A drone's upper wings fold for storage. In flight a removable pin locks each fold, put in and pulled out by hand from the leading edge, without tools.

The pin's bore is 3.2 mm across and 40 mm deep from its mouth. The outer wing's nylon tongue crosses it between 21 and 35 mm. At the bottom sits a 4 x 2 mm magnet, which alone has to keep the pin in. Ahead of the mouth is a recess 5.6 mm across and, on the pin's axis, 3.4 mm deep from the leading edge; a fingernail must be able to get behind whatever you leave standing out there.

At 3.8 g the outer wing's 18 N of lift acts 53 mm out from the fold. With the hinge 7.7 mm above the pin, the tongue pulls across it with about 125 N. The pin lives outdoors and gets handled daily. Two per drone, so 48 a year plus spares.

The magnet decides the material: the pin has to be magnetic and still resist rust, which 430 stainless does and common 304 doesn't.

The shank is 3 mm, with 0.2 mm of play in the bore so that it slides by hand. The tongue loads it in double shear: 125 N / 2 / 7.1 mm² = 9 MPa. Bending counts for more. The load is spread over the tongue's 14 mm, and the bore carries the pin on both sides, at worst about 2.5 mm from the tongue: 62.5 N x (9.5 - 3.5) mm = 375 N mm, which over a section modulus of 2.65 mm³ makes about 140 MPa. Annealed 430 yields at 205 MPa or more, so 3 mm holds, where 2.5 mm would reach 245 MPa and could bend. The diameter also spreads the load on the tongue's nylon, at 125 / (14 x 3) = 3 MPa.

The pin is 48 mm long. Its tip rests on the magnet at 40 mm and 8 mm stands out of the mouth. The last 2 mm is a head 5 mm across, small enough for the recess, with 6 mm of shank behind it. The recess hides 3.4 mm of that, which leaves 2.6 mm for a fingernail.

Straightened wire is cut and headed, which forms the head from the same metal without turning away a larger bar. A 0.3 mm chamfer at the tip finds the tongue's hole.

CAD program (build123d, mm):

```python
"""Upper lock pin. z runs from the top of its head to its tip; the bore's mouth lies at z = 8."""

from collections import namedtuple
from build123d import *

LEAD_IN = 0.3
Wing = namedtuple("Wing", "name z x lead trail thick tail rise flat fold spars outer_spar hinge hinge_z tongue lock cables pockets")
UPPER = Wing("Upper", 316, (92, 434), (652, 917), 966, (21, 10), (7.5, 7.5), 5.5, 930, 307, (868, 915), 922, (858, 908), 11.5, (840, 854), 40, (880, 903), ())
PIN_D = 3
LOCK_HEAD = (5, 2)
LOCK_PROUD = 8


def outline(plane, points):
    with BuildSketch(plane) as shape:
        with BuildLine():
            Polyline(*points, close=True)
        make_face()
    return shape.sketch


def turned(points):
    """A solid of revolution about z, from (radius, z) corners."""
    with BuildPart() as solid:
        revolve(outline(Plane.XZ, points), Axis.Z)
    return solid.part


wing = UPPER

(d, high), r, length = LOCK_HEAD, PIN_D / 2, wing.lock + LOCK_PROUD

result = turned([(0, 0), (d / 2, 0), (d / 2, high), (r, high), (r, length - LEAD_IN), (r - LEAD_IN, length), (0, length)])
```
